- Background: on a servo motor's sensor hub, a ring magnet for speed and one for rotor position sit one behind the other. The position ring has its poles on its rear face, toward three Hall sensors. A disc must keep the speed ring's field away from them.
- Hub seat 26.9 mm, with a 30.9 mm step in front as a stop.
- The position ring, 39 mm outside and 27 mm inside, is glued against the disc's back.
- The tachometer stator, with a 40 mm bore, is slid over the disc when the motor is assembled.
- About 1 mm is free along the hub.
- 2,000 rpm, up to 100 °C, 3,000 a year.

Only a magnetic material can catch the field, so the disc is mild steel, DC01. It does a second job as well: the position ring has poles on its face, and steel behind it gives their flux a short way back from pole to pole.

The outside is 39 mm. That covers the whole ring and leaves 0.5 mm all round when the stator slides over. The 27.2 mm bore drops over the hub's seat with 0.15 mm all round for glue, and the disc rests on the step.

It is a plain washer 1 mm thick, laser-cut, tumbled so that no burr tilts the magnet, and zinc plated. Whether 1 mm saturates must be measured at the Hall sensors on the first motors.

The model, in OpenSCAD:

```openscad
// Shield disc.

$fn = 96;

TACHO_RING_D = 39;
SENSOR_RING_BORE = 27;
SHIELD_DISC_T = 1;

bore = SENSOR_RING_BORE + 0.2;
outside = TACHO_RING_D;
length = SHIELD_DISC_T;

module ring() {
    linear_extrude(length)
        difference() {
            circle(d = outside);
            circle(d = bore);
        }
}

ring();
```
